Five leads, the thickest 4 mm, pass through the hollow reducer that rolls a robot's forearm. Its input shaft spins round them at up to 2,500 rpm, and they must never touch it.

Take distances along the axis from the reducer's output face, positive toward the forearm. The input shaft has a 16 mm bore from −64 to −17. The output has a 20 mm bore from −15.8 up to 0. Against its face sits a hub with a 26 mm recess 2.2 mm deep, then a 20 mm bore that ends at +16.5. Output and hub turn slowly with the forearm, up to 190° either way. The leads lie in a bundle about 11 mm across and slide a little as they twist. Nobody can reach this place once the hub is on. 30 a year.

A liner that stays clear of the shaft solves it. Between an 11 mm bundle and a 16 mm bore there is room for a tube of 13 mm inside and 15 mm outside, with 0.5 mm of air all round.

I turn it from acetal, which is slippery against the leads and harmless if it ever brushes the steel shaft.

Only one end can be held, so from −12 to the hub's end the tube thickens to 19.9 mm and is guided in the 20 mm bores of output and hub. The thin part runs back from there and ends 2.5 mm beyond the shaft, so no lead meets the shaft's edge.

A collar, 25.8 mm across and 2 mm thick, lies in the hub's recess with 0.2 mm of end play. It is trapped when the hub goes on, so the tube needs no screw or glue. The bore's outlet has a 1 mm chamfer where the leads spread out.

The model, in FreeCAD:

```python
"""Cable tube. z runs toward the forearm along the axis of J4, the joint that rolls it. The reducer's output face is at z = 92."""

import math
import FreeCAD as App
import Part
from FreeCAD import Vector

lead_in = 0.5

out_z = 16
j4_seat = 76
hub_x = (90, 106)
tube_d, tube_bore, tube_start = 15, 13, 25.5  # keeps the cables off the J4 input shaft
tube_guide, tube_collar, tube_collar_t, tube_play = 20, 26, 2, 0.2  # shut in between hub and reducer


def chamfered(*corners):
    """A turning profile from corners (r, z) or (r, z, chamfer)."""
    points = []
    for k, corner in enumerate(corners):
        if len(corner) == 2:
            points.append(corner)
            continue
        for other in (corners[k - 1], corners[(k + 1) % len(corners)]):
            length = math.dist(corner[:2], other[:2])
            points.append(tuple(a + (b - a) * corner[2] / length for a, b in zip(corner[:2], other[:2])))
    return points


def turned(profile):
    """Revolves an (r, z) profile about z."""
    points = [Vector(r, 0, z) for r, z in profile]
    section = Part.Face(Part.makePolygon(points + points[:1]))
    return section.revolve(Vector(0, 0, 0), Vector(0, 0, 1), 360)


j4_output = j4_seat + out_z
hub_face = hub_x[1] + 2.5
guide_r, collar_r, guide_start = (tube_guide - tube_play / 2) / 2, (tube_collar - tube_play) / 2, j4_output - 12
tube_profile = chamfered(
    (tube_bore / 2, tube_start, 0.3), (tube_d / 2, tube_start, 0.3), (tube_d / 2, guide_start), (guide_r, guide_start, lead_in), (guide_r, j4_output), (collar_r, j4_output, 0.3),
    (collar_r, j4_output + tube_collar_t, 0.3), (guide_r, j4_output + tube_collar_t), (guide_r, hub_face, lead_in), (tube_bore / 2, hub_face, 1))

tube = turned(tube_profile)

result = tube
Part.show(result)
```
